This fixed axle carries the return wheel of a rubber track between two slotted steel plates whose inner faces are 50 mm apart. Measured from either plate, a loose spacer fills the first 4 mm, and then comes a 6203 bearing, 17 mm in bore and 12 mm wide. An M8 screw from outside each plate reaches 11.5 mm past the plate's inner face. It passes through a steel block that sits in the slot, and a tensioning screw backs this block against the track's pull. It must clamp plate, spacer and bearing into one stack, which can be slid along the slots to tension the track. The wheel presses with up to 8.3 kN, shared by both bearings, in wet and dirt. We need 300 trolleys' worth a year, two in each.

If the axle filled the gap between the plates, the screws would clamp the plates on its ends and leave the bearings loose. It is therefore 49.6 mm long, 0.2 mm short of each plate. The screws then pull plates, spacers and inner rings against a middle collar. That collar is 21 mm in diameter and 18 mm long, which is the gap between the bearings.

The axle does not enter the plates. A fully tightened M8 screw of class 8.8 pulls with about 17 kN, which at a friction of 0.15 holds 2.6 kN between spacer and plate. For the rest of the 4.15 kN at each plate the screw bears on its block. Even all of it would shear the screw's 33 mm² core with only 126 MPa.

The journals are 17 mm. At peak each bearing brings 4.15 kN on a 10 mm lever from its plate, so 41.5 N m. With the thread's 8 mm hole the section has about 460 mm³, which gives 90 MPa. The screw's 17 kN also run through this section to the collar, and on its 177 mm² they add 96 MPa, so 186 MPa in all.

That is half the yield of cold-drawn free-cutting steel, about 375 MPa, and this steel turns and taps quickly. Each end has an M8 thread 14 mm deep for the 11.3 mm of screw that enters it. Lead-in chamfers of 0.5 mm start the bearings, and zinc plating protects the steel.

CAD program (OpenSCAD, mm):

```openscad
/* Idler axle. Its end screws clamp the slotted plates on two shaft spacers, and these on the bearings.
z runs along it from one end, which lies 0.2 inside the plate's inner face. */

$fn = 96;
eps = 0.01;

LEAD = 0.5;  // lead-in chamfer
IDLER_W = 48;
IDLER_RECESS = [80, 3];
IDLER_AXLE_SHORT = 0.2;
AXLE_THREAD_L = 14;
BEAM = 50;
IDLER_BEARING = [17, 40, 12, 24.4];  // 6203: bore, outside, width, inner ring

bearing = IDLER_BEARING;
span = IDLER_W - 2 * IDLER_RECESS[1];
thread = 8;
pitch = 1.25;
short = IDLER_AXLE_SHORT;

length = BEAM - 2 * short;
seat = (length - span) / 2 + bearing[2];

// The shaft, with a lead-in on the rims of both its ends.
module shaft() {
    r = bearing[0] / 2;
    shoulder = r + 2;
    rotate_extrude()
        polygon([
            [0, 0], [r - LEAD, 0], [r, LEAD],
            [r, seat], [shoulder, seat],
            [shoulder, length - seat], [r, length - seat],
            [r, length - LEAD], [r - LEAD, length], [0, length]
        ]);
}

// A blind thread from z = 0 upwards, drilled three pitches deeper.
module end_thread(d, pitch, depth) {
    core = (d - pitch) / 2;
    deep = depth + 3 * pitch;
    rotate_extrude()
        polygon([
            [0, -eps], [d / 2, -eps], [d / 2, depth],
            [core, depth], [core, deep], [0, deep + 0.6 * core]
        ]);
}

difference() {
    shaft();
    end_thread(thread, pitch, AXLE_THREAD_L);
    translate([0, 0, length])
        mirror([0, 0, 1])
            end_thread(thread, pitch, AXLE_THREAD_L);
}
```
